Lift is needed in the forward deck bays of an underwater vehicle that dives to 1,500 m, one block to port and one to starboard, two a year. Measure aft from the front bulkhead, outward from the upper rail's outer face, and up or down from the rail's centre. The bay is 491 mm long and 158 mm wide to the side plate; it is free from 50 mm above to 49 mm below. A vertical thruster tunnel of 120 mm diameter stands at 70 aft, 93 out. Bolts in 14 mm sleeves cross from plate to rail at 171 and 364 aft, at centre height. In frost the plastic bulkheads draw the plate inward by up to 1.8 mm near the bay's ends. A smaller block is bonded underneath from 359 aft, to 449 on one side and 475 on the other. Air must escape from below.

At 15 MPa only syntactic foam keeps its volume, so the block is routed from the 385 kg/m³ grade. It fills the bay at 490 x 158 x 96 mm, less a corner notch round the tunnel that leaves a 28 mm neck beside the rail. At about 5.6 litres and 0.64 kg of lift a litre, it gives some 3.6 kg.

The foam is stiff and the plate moves in the cold. The outer face therefore stands back 2 mm from each end to just past the sleeves, and touches the plate only over some 164 mm between them. The 14.5 mm sleeve holes lie at half the thickness, so the same block turned over fits the other side.

Two 12 mm vents go through near the ends. Where the bonded block lies lengthwise it covers the rear vent, and air there must leave by the front one and the end gaps.

The model, in FreeCAD:

```python
"""Front deck foam, as it lies to starboard. x runs aft from the vehicle's nose, y out from its centreline, z up from the rail's centre.
The brief's datums lie at x = 256, the front bulkhead's rear face, and y = 137, the rail's outer face."""

import FreeCAD as App
import Part
from FreeCAD import Vector

WIDTH = 650
PLATE = 30
INNER = WIDTH / 2 - PLATE
BULKHEAD_X = (241, 762, 1378)
RAIL_30 = (30, 8.2, 2.5, 8.25, 5, 8.5, 4.75, 6.8)
RAIL = RAIL_30[0]
UPPER_RAIL = (122, 350)
FRAME_X = (BULKHEAD_X[0] + PLATE / 2, BULKHEAD_X[2] - PLATE / 2)
FOAM_GAP = 0.5
COLD_GAP = 2  # between the foam's outer face and the side plate, near the ends: the plastic frame shrinks into it in the frost
DECK_FOAM_T, DECK_NOTCH, DECK_VENT = 96, (138, 130), (12, 30, 14)  # a vent: diameter, distance from the end and from the inner face
DECK_BOLTS = ((427, 620), (905, 1181))
SLEEVE = (14, 2)
DECK_RELIEF_PAST = 20


def block(xs, ys, zs):
    return Part.makeBox(xs[1] - xs[0], ys[1] - ys[0], zs[1] - zs[0], Vector(xs[0], ys[0], zs[0]))


def drilled(points, way, d, depth):
    return [Part.makeCylinder(d / 2, depth, point, way) for point in points]


def rounded(w, h, r, x, y):
    """An upright block centred on x and y, its four upright edges rounded."""
    shape = block((x - w / 2, x + w / 2), (y - h / 2, y + h / 2), (-DECK_FOAM_T, DECK_FOAM_T))
    upright = [e for e in shape.Edges if e.BoundBox.ZLength > DECK_FOAM_T]
    return shape.makeFillet(r, upright)


DECK_FOAM_Y = (UPPER_RAIL[0] + RAIL / 2, INNER)


def deck_foam(bay):
    """Lies between two bulkheads, notched round a tunnel, and meets the side plate only between its sleeves; turned over, it serves the other side."""
    x0, x1 = BULKHEAD_X[bay] + PLATE / 2 + FOAM_GAP, BULKHEAD_X[bay + 1] - PLATE / 2 - FOAM_GAP
    foam = block((x0, x1), DECK_FOAM_Y, (-DECK_FOAM_T / 2, DECK_FOAM_T / 2))
    cuts = [rounded(2 * DECK_NOTCH[0], 2 * DECK_NOTCH[1], 12, FRAME_X[bay], INNER)]
    for end, x in zip((x0, x1), DECK_BOLTS[bay]):
        cuts.append(rounded(2 * (abs(x - end) + DECK_RELIEF_PAST), PLATE, 12, end, INNER - COLD_GAP + PLATE / 2))
    cuts += drilled([Vector(x, INNER, 0) for x in DECK_BOLTS[bay]], Vector(0, -1, 0), SLEEVE[0] + 0.5, INNER - DECK_FOAM_Y[0])
    vents = [Vector(x, DECK_FOAM_Y[0] + DECK_VENT[2], DECK_FOAM_T / 2) for x in (x0 + DECK_VENT[1], x1 - DECK_VENT[1])]
    cuts += drilled(vents, Vector(0, 0, -1), DECK_VENT[0], DECK_FOAM_T)
    for tool in cuts:
        foam = foam.cut(tool)
    return foam.removeSplitter()


result = deck_foam(0)
Part.show(result)
```
